This part ends a finger's tendon inside a moving carriage and leans on a compression spring, so that one finger of a prosthetic hand can stop on an object while its neighbour goes on closing. It slides in a 5 mm pocket; from the face of the pin that keeps it in, the pocket's floor is 16.5 mm ahead, and the tendon leaves through a 2.4 mm hole in the middle of that floor. The spring is 4.8 mm outside and 3.68 mm inside, fills 15 mm before the floor and gives 8 to 14 N. After 5.5 mm of travel the part must bear solidly on the floor with up to 100 N. The 0.7 mm tendon arrives finished, with a bead 2 mm across and 1.5 mm long and a 2 mm knot behind it, too late to be threaded. Forty a year, greased, indoors.

Because the tendon comes with its bead and knot already on, the plunger has to be hung on from the side. A 1 mm slit runs its whole length from just past the axis outward; the tendon drops in, and the bead is drawn into a 2.1 mm seat from the head. The seat is 4 mm deep and swallows bead and knot, 3.5 mm together, so the head's face is free to rest on the pin.

The head is 16.5 - 15 = 1.5 mm thick, and the whole part 16.5 - 5.5 = 11 mm long, so the stem itself is the hard stop and the spring is never crushed. The head is 4.9 mm across for 0.05 mm of play all round. The stem is 3.1 mm: it clears the spring's inside by 0.29 mm and still overlaps the rim of the 2.4 mm hole, where 100 N make about 37 MPa.

Free-cutting brass is turned from bar, and the slit is milled.

The model, in FreeCAD:

```python
"""Plunger."""

import FreeCAD as App
import Part
from FreeCAD import Vector


def both(half):
    return -half, half


FERRULE_SEAT_D = 2.1
TENDON_SLIT = 1
POCKET_D = 5
POCKET_L = 19
KEEPER_Y = 1.5
PLUNGER_HEAD, PLUNGER_TRAVEL, PLUNGER_STEM_D, PLUNGER_SEAT = 1.5, 5.5, 3.1, 4  # an empty finger pulls 7.3 N; the spring gives from 8 to 14 N, then the stem bears on the pocket's floor
PLUNGER_L = POCKET_L - KEEPER_Y - 1 - PLUNGER_TRAVEL


def block(xs, ys, zs):
    return Part.makeBox(*(abs(b - a) for a, b in (xs, ys, zs)), Vector(min(xs), min(ys), min(zs)))


def rod(d, start, end):
    return Part.makeCylinder(d / 2, end - start, Vector(0, 0, start))


plunger = rod(POCKET_D - 0.1, 0, PLUNGER_HEAD)
plunger = plunger.fuse(rod(PLUNGER_STEM_D, PLUNGER_HEAD, PLUNGER_L))
plunger = plunger.cut(rod(FERRULE_SEAT_D, 0, PLUNGER_SEAT))
plunger = plunger.cut(block((-TENDON_SLIT / 2, POCKET_D), both(TENDON_SLIT / 2), (0, PLUNGER_L)))

result = plunger.removeSplitter()
Part.show(result)
```
